The lower end of a cutting torch holds an exchangeable copper nozzle and must feed it two gases without mixing them. Heights count upward from the wide end of the nozzle's cone.

- Nozzle: 30 degree cone, 11 mm wide at 0, ending at +10. Mixture enters through a groove at +4 to +6.5, cutting oxygen through the tip.
- A union nut, M16 × 1.5, pulls the nozzle up; its thread runs from +1 to +12.
- Torch tube: brass, 15 mm outside, 12 mm bore, ending at +15. It carries the mixture.
- Oxygen tube: copper, 5 mm outside, 3 mm bore, ending at +14, on the same axis.
- The end of the torch must pass a 17 mm bore.
- Oxygen 6 bar, mixture about 0.2 bar. The nozzle's four preheat holes are 1.3 mm.
- Hot; nozzles are changed often. 400 a year.

Brass C360 turns cleanly and brazes to both tubes. Thread and cone are cut in one chucking, so the nut pulls the nozzle in straight. The 16 mm body passes the 17 mm bore.

The cone seals on two lands. The upper one keeps oxygen from the mixture, the lower one keeps the mixture in. Between them, an 11.5 mm groove faces the nozzle's own groove.

Six 1.5 mm holes bring the mixture down. Together they have 10.6 mm² against 5.3 mm² in the nozzle. They slant from 4.2 mm radius at the top to 5 mm at the groove. Straight holes at 4.2 mm would cut into the upper land by 0.3 mm; at 5 mm they would leave only 0.2 mm of the spigot's wall.

The spigot is 11.9 mm in diameter and 4 mm long and centres the torch tube. Inside it, a 5.1 mm socket takes the oxygen tube 5 mm deep, above a 3.5 mm bore.

CAD program (CadQuery, mm):

```python
"""Nozzle seat. Heights here are 59 mm more than in the brief: the wide end of the nozzle's cone lies at 59."""

import math
import cadquery as cq

BRAZE_GAP = 0.1
NOZZLE_FLANGE_Z = (57, 59)
CONE_ANGLE, CONE_D, CONE_L = 15, 11, 10  # half angle of the 30 degree nozzle seat
NOZZLE_THREAD = (16, 1.5)
SEAT_Z = (60, 74)
SEAT_SPIGOT_L = 4
SEAT_GROOVE = (11.5, 63, 2.5)
SEAT_BORE, MIX_HOLE_D, MIX_HOLE_R, MIX_HOLE_COUNT = 3.5, 1.5, (4.2, 5), 6  # the holes slant outward, clear of the cone
TUBE_D = 15
TUBE_WALL = 1.5
OXYGEN_TUBE_D = 5
TUBE_SOCKET = 5


def cone_d(z):
    return CONE_D - 2 * (z - NOZZLE_FLANGE_Z[1]) * math.tan(math.radians(CONE_ANGLE))


SEAT_TOP_Z, CONE_TOP_Z = SEAT_Z[1] + SEAT_SPIGOT_L, NOZZLE_FLANGE_Z[1] + CONE_L

size, low, spigot = NOZZLE_THREAD[0], SEAT_Z[0], TUBE_D - 2 * TUBE_WALL - BRAZE_GAP
groove, groove_z, groove_w = SEAT_GROOVE

seat = (
    cq.Workplane("XY", origin=(0, 0, low))
    .circle(size / 2)
    .extrude(SEAT_Z[1] - low)
    .faces("<Z")
    .edges()
    .chamfer(1)
    .faces(">Z")
    .workplane()
    .circle(spigot / 2)
    .extrude(SEAT_SPIGOT_L)
    .faces(">Z")
    .workplane()
    .cboreHole(SEAT_BORE, OXYGEN_TUBE_D + BRAZE_GAP, TUBE_SOCKET)
)

cone = (
    cq.Workplane("XZ")
    .polyline([
        (0, low),
        (cone_d(low) / 2, low),
        (cone_d(CONE_TOP_Z + 0.5) / 2, CONE_TOP_Z + 0.5),
        (0, CONE_TOP_Z + 0.5),
    ])
    .close()
    .revolve(360, (0, 0), (0, 1))
)
seat = seat.cut(cone)
seat = seat.cut(cq.Workplane("XY", origin=(0, 0, groove_z)).circle(groove / 2).extrude(groove_w))

start = cq.Vector(MIX_HOLE_R[0], 0, SEAT_TOP_Z + 0.5)
end = cq.Vector(MIX_HOLE_R[1], 0, groove_z + groove_w - 0.5)
way = end - start
mix_hole = (
    cq.Workplane(cq.Plane(origin=start, xDir=(0, 1, 0), normal=way))
    .circle(MIX_HOLE_D / 2)
    .extrude(way.Length)
)
for a in range(30, 360, 360 // MIX_HOLE_COUNT):
    seat = seat.cut(mix_hole.rotate((0, 0, 0), (0, 0, 1), a))

result = seat
```
